At the back of an electrostatic atomizer, four cartridge valves handle paint, solvent, dump and trigger. The first three share one passage; only the trigger leads on to the bell, through a G1/8 fitting at the front. Design the earthed block that holds them, 150 a year.

It closes a plastic barrel of 100 mm bore, held by four M5 screws from outside, and may be 40 mm deep. Its back is flush with the barrel's rear end; the screws lie 23 mm in front of that, each 40 degrees from the x axis. The valves have M10 x 1 shanks 9 mm long and bodies 20 mm across. The trigger's nose seals on a floor 17 mm deep.

From the barrel's axis, with the valves in line along y, these pass through:
- a high-voltage unit, 26 mm across, at x = -30, y = 0; its 35 mm sleeve enters the front by 5.5 mm
- four 8 mm air hoses, grouped round x = 30, y = 0
- an 8 mm hose at x = -16.5, y = -22.7
- an M6 screw at x = 17, y = -22.5

Paint and solvent reach 10 bar. An earth lug needs an M6 thread.

Some paints and solvents attack aluminium, so the block is stainless 303, which also machines well. It is a turned disc, 99.7 mm across to slide into the barrel and 30 mm deep.

The valves stand 22 mm apart, which leaves 2 mm between their bodies. A 7 mm gallery crosses under all four, drilled from both ends and closed with M8 x 1 plugs. It lies 13.5 mm from the back, so the 17 mm deep valve bores just cut through it. From the trigger's floor a 3 mm hole leads to the G1/8 port.

Beside the valves, a 34 mm window passes the air hoses and a 28 mm hole the high-voltage unit, with a 35.5 mm recess for its sleeve. Holes of 10 and 6.6 mm take the single hose and the screw. Four radial M5 threads hold the barrel, and an M6 thread in the back takes the earth lug.

CAD program (OpenSCAD, mm):

```openscad
// Valve block. z points toward the bell and starts at the barrel's front end, so the block's back lies at -180 and its front at -150.

$fn = 96;
eps = 0.01;

PITCH = [[3, 0.5], [4, 0.7], [5, 0.8], [6, 1], [8, 1.25], [10, 1.5], [12, 1.75]];  // metric coarse
CLEAR = [[3, 3.4], [4, 4.5], [5, 5.5], [6, 6.6], [8, 9], [10, 11], [12, 13.5]];  // ISO 273, medium
POINT = 0.3;  // a drill's point, by its diameter
PORT_R = 28;
SPEED_FIBRE = 234;
CASCADE_AT = [30, 180];
CASCADE_WINDOW = 28;
SHEATH_SEAT = 35.5;
SHEATH_IN = 6;
BARREL_BORE = 100;
BARREL_FIT = 99.7;
BARREL_SCREWS = [40, 140, 220, 320];
BARREL_TAP = 12.5;
BLOCK_FRONT = -150;
BLOCK_BACK = -180;
WINDOW_D = 34;  // the air hoses pass the valve block's window
WINDOW_AT = 30;
FIBRE_HOLE = 10;
VALVE_EARTH = [31, -29];
BARREL_ROW = BLOCK_FRONT - 7;

// along one gallery; only the trigger leads on to the bell
SOLVENT = 33;
PAINT = 11;
TRIGGER = -11;
DUMP = -33;
VALVES = [SOLVENT, PAINT, TRIGGER, DUMP];

VALVE_THREAD = 10;  // M10 x 1
VALVE_TAP = 10.5;
VALVE_BORE = 9;
VALVE_DEEP = 17;
GALLERY_D = 7;
GALLERY_Z = BLOCK_BACK + 13.5;
PLUG_THREAD = 8;  // M8 x 1
PLUG_TAP = 11;
OUTLET_THREAD = 9.73;  // G1/8
OUTLET_TAP = 6.5;
OUTLET_BORE = 8.8;
OUTLET_DEEP = 8;
COIL_AT = [17, -22.5];
PAINT_D = 3;
EDGE = 1;

function polar(radius, angle) = radius * [cos(angle), sin(angle)];

function tap_drill(d) = round(10 * (d - lookup(d, PITCH) + 0.01)) / 10;

module rod(d, z0, z1) {
    translate([0, 0, min(z0, z1)])
        cylinder(d = d, h = abs(z1 - z0));
}

// The body of revolution about z with these corners (diameter, z).
module turned(outline) {
    rotate_extrude()
        polygon([for (p = outline) [p[0] / 2, p[1]]]);
}

// A blind tapped hole down from z = 0, drilled on to the floor.
module port(d, depth, core, floor_z) {
    turned([
        [0, eps], [d, eps], [d, -depth], [core, -depth],
        [core, -floor_z], [0, -floor_z - POINT * core]
    ]);
}

module tapped(d, depth) {
    port(d, depth, tap_drill(d), depth + 3 * lookup(d, PITCH));
}

// Places round a cylinder, facing out.
module radial(d, z, angles) {
    for (a = angles)
        rotate([0, 0, a])
            translate([d / 2, 0, z])
                rotate([0, 90, 0])
                    children();
}

// A place on the block's back, facing out.
module on_back(at) {
    translate([at[0], at[1], BLOCK_BACK])
        rotate([180, 0, 0])
            children();
}

module blank() {
    turned([
        [0, BLOCK_BACK],
        [BARREL_FIT - 2 * EDGE, BLOCK_BACK],
        [BARREL_FIT, BLOCK_BACK + EDGE],
        [BARREL_FIT, BLOCK_FRONT - EDGE],
        [BARREL_FIT - 2 * EDGE, BLOCK_FRONT],
        [0, BLOCK_FRONT]
    ], $fn = 240);
}

difference() {
    blank($fn = 240);

    for (hole = [
        [WINDOW_D, [WINDOW_AT, 0]],
        [CASCADE_WINDOW, polar(CASCADE_AT[0], CASCADE_AT[1])],
        [FIBRE_HOLE, polar(PORT_R, SPEED_FIBRE)],
        [lookup(6, CLEAR), COIL_AT]
    ])
        translate(hole[1])
            rod(hole[0], BLOCK_BACK - eps, BLOCK_FRONT + eps);

    translate(polar(CASCADE_AT[0], CASCADE_AT[1]))
        rod(SHEATH_SEAT, BLOCK_FRONT - SHEATH_IN, BLOCK_FRONT + eps);

    for (y = VALVES)
        on_back([0, y])
            port(VALVE_THREAD, VALVE_TAP, VALVE_BORE, VALVE_DEEP);

    radial(BARREL_FIT, GALLERY_Z, [90, 270])
        port(PLUG_THREAD, PLUG_TAP, GALLERY_D, BARREL_BORE / 2);

    translate([0, TRIGGER, BLOCK_FRONT]) {
        port(OUTLET_THREAD, OUTLET_TAP, OUTLET_BORE, OUTLET_DEEP);
        rod(PAINT_D, GALLERY_Z - BLOCK_FRONT, 0);
    }

    radial(BARREL_FIT, BARREL_ROW, BARREL_SCREWS)
        tapped(5, BARREL_TAP);

    on_back(VALVE_EARTH)
        tapped(6, 13.5);
}
```
